Needed: 2,000 pins a year, each joining a push rod to the cast iron bracket that it swings in a pallet truck.

Everything is measured along the pin from the rod's centre. The rod's eye is 25 mm wide and turns on a 16 mm PTFE-lined bush. The bracket holds the pin in 16 mm bores at four places: two inner ears, from 13 to 27 mm on either side, and two outer cheeks, from 49 to 58.7 mm.

The rod pushes with 15.5 kN across the pin. The eye turns about 80° on it at every lift; the pin must neither turn in the bracket nor walk out. Lugs of the fork stand 61 mm from the centre on both sides. The place is dusty but dry, and close to the floor.

The bush fixes the diameter at 16 mm, so strength has to come from the steel. With the inner ears alone holding the pin, each half of the load acts 13.75 mm from its support: 7.75 kN x 13.75 mm = 107 N·m, or about 270 MPa. The ears give a little and pass load to the outer cheeks, which lengthens the span. I estimate 490 MPa then, still to be tested. Hence 42CrMo4, which yields at about 750 MPa.

The pin is turned, ground 0.05 mm under size so that it slides through all four bores, and zinc plated. It is 117 mm long, to reach through both cheeks and end inside their faces. The 1 mm chamfers help it through bores and bush.

A 4 mm cross hole, 54 mm from the centre, takes a spring pin in one cheek. It stops turning and walking, and weakens the pin only where bending is low.

CAD program (FreeCAD, mm):

```python
"""Rod pin."""

from math import cos, radians, sin

import FreeCAD as App
import Part
from FreeCAD import Vector

play = 0.05
bracket_w = 119
cheek_t = 11
rod_lock_tilt = 10
pin_d = 16

cheek_y = (bracket_w - cheek_t) / 2

d = pin_d
length = bracket_w - 2

across = Vector(cos(radians(rod_lock_tilt)), sin(radians(rod_lock_tilt)), 0)
reach = pin_d / 2 + 1
hole = Part.makeCylinder(4 / 2, 2 * reach, Vector(0, 0, cheek_y) - across * reach, across)

pin = Part.makeCylinder((d - play) / 2, length, Vector(0, 0, -length / 2))
rims = [e for e in pin.Edges if isinstance(e.Curve, Part.Circle)]

result = pin.makeChamfer(1, rims).cut(hole)
Part.show(result)
```
